Two supports carry the 12.7 mm operating shaft of a disconnector in front of its pressed steel base. The shaft's axis is 52 mm from the base's face. On each side, two M6 threads sit in the base 110 mm from the middle pole, 10 mm above and below the shaft's height. A washer or clip on the shaft runs against the support's outer face, with its own face 123.1 mm from the middle pole. The harder-worked side takes about 1.2 kN, toward the base on opening and away from it on closing. The shaft turns about a quarter turn, indoors. Production takes 6,000 supports a year.

An L-shaped bracket reaches the shaft with a single bend, so it suits a press tool. S355MC sheet of 4 mm bends cleanly to a 3 mm inside radius and is zinc-plated.

The foot points toward the middle pole and holds two 6.6 mm holes, 20 mm apart. The upright stands 10.8 mm outboard of the screws. Its outer face is 122.8 mm from the middle pole, which gives the shaft's washer or clip 0.3 mm of play.

The bracket is 38 mm wide, and its top is rounded about the shaft. That leaves 12.5 mm of metal round the 13 mm bore. Bearing pressure is 1,200/(12.7 x 4) = 24 MPa. The bore's 0.3 mm clearance lets the shaft turn although the two bends never match exactly.

Closing sets the sheet's thickness and grade. The pull away from the base bends the foot at the screws with 1,200 x 10.8 = 12,960 N mm. Across the holes, (38 - 2 x 6.6) x 4²/6 = 66 mm³ is left, so the stress is 196 MPa, against the 355 MPa at which S355MC yields. S235 sheet of 2.66 mm would leave only 29 mm³ and, with its arm of 11.5 mm, reach about 470 MPa, twice its yield of 235 MPa.

The bend starts 2.5 mm from the edges of the foot's holes and would pull them oval, so they are drilled after bending, from the foot's underside, where the upright is out of the way.

CAD program (build123d, mm):

```python
"""Bracket.

The origin lies on the base's face at the shaft's height, 120.83 mm from the middle pole,
in the middle of the upright's thickness. x points away from the middle pole, z away from the base.
SHAFT.X and FIELD, the base's face, count from the wall behind the base.
"""

from build123d import *

LOOSE = 0.3
M6_HOLE = 6.6
FIELD = 16
SHAFT = Vector(68, 270)
SHAFT_D = 12.7
BRACKET_X, BRACKET_W, BRACKET_T, BRACKET_R, BRACKET_FOOT = 120.83, 38, 4, 3, 20  # S355MC
BRACKET_SCREW_X, BRACKET_SCREWS = 110, 20
BRACKET_LINE = [(-BRACKET_FOOT, BRACKET_T / 2), (0, BRACKET_T / 2), (0, SHAFT.X - FIELD + BRACKET_W / 2)]


def folded(line, t, r):
    """Section of a strip of thickness t, bent with inside radius r."""
    with BuildSketch(mode=Mode.PRIVATE) as section:
        with BuildLine() as path:
            FilletPolyline(*line, radius=r + t / 2)
        sweep(path.wire().perpendicular_line(t, 0), path.wire())
    return section.sketch


with BuildPart() as p:
    with BuildSketch(Plane.XZ):
        add(folded(BRACKET_LINE, BRACKET_T, BRACKET_R))
    extrude(amount=BRACKET_W / 2, both=True)
    with BuildSketch(Plane.YZ):
        SlotCenterPoint((0, 0), (0, SHAFT.X - FIELD), BRACKET_W)
        with Locations((0, SHAFT.X - FIELD)):
            Circle((SHAFT_D + LOOSE) / 2, mode=Mode.SUBTRACT)
    extrude(amount=BRACKET_FOOT, both=True, mode=Mode.INTERSECT)
    with Locations((BRACKET_SCREW_X - BRACKET_X, 0)), GridLocations(0, BRACKET_SCREWS, 1, 2):  # drilled after bending
        Hole(M6_HOLE / 2)

result = p.part
```
